On the 12 mm drive shaft of a small tracked robot, a 3 mm gap is left between the wheel hub's end face and the outermost bearing, and something must carry the clamping force across it. The hub is aluminium 6061-T6. Its face there is 26 mm across, with a 0.4 mm chamfer round the 12 mm bore and a 4 mm wide keyway that runs out through the face, up to 7.8 mm from the axis. The bearing's inner ring is 14.9 mm outside and turns with the shaft, while its outer ring stands still and begins at 15.4 mm. The gap lies inside an 18 mm hole in a fixed cover plate. An M5 end screw, tightened to 5 N m, squeezes the row with about 5 kN. The shaft turns at 60 rpm in dust and occasional damp. The yearly need is 100.

The part is a plain ring that may press only on the turning inner ring. I make it 15 mm outside, which covers that ring's face and stays 0.2 mm inside the fixed one. It also leaves 1.5 mm to the cover plate's hole. The bore is 12.1 mm, so the ring slides on by hand.

Chamfers of 0.2 mm leave an end face from 12.5 to 14.6 mm, about 45 mm². The end screw loads it with 5,000 / 45 = 111 MPa at the bearing. At the hub, the bore's chamfer and the keyway leave only about 35 mm² in touch, so the pressure there is 5,000 / 35 = 143 MPa. The hub's aluminium yields at about 275 MPa, so it holds. An aluminium ring would stand that too, but its faces mark more easily against a hardened bearing ring, and the clamped length would shrink. Stainless 303 cuts freely, needs no coating that would upset a 3 mm length, and doesn't rust where damp gets in. It is turned and parted off from bar.

CAD program (CadQuery, mm):

```python
"""Plate sleeve."""

import cadquery as cq

PLATE_SLEEVE_L = 3
PLATE_SLEEVE_OUTSIDE, PLATE_SLEEVE_INSIDE = 15, 12.1  # diameters
lead = 0.2  # lead-in chamfers on all four edges

sleeve = (
    cq.Workplane("XY")
    .circle(PLATE_SLEEVE_OUTSIDE / 2)
    .circle(PLATE_SLEEVE_INSIDE / 2)
    .extrude(PLATE_SLEEVE_L)
    .edges("%CIRCLE")
    .chamfer(lead)
)

result = sleeve
```
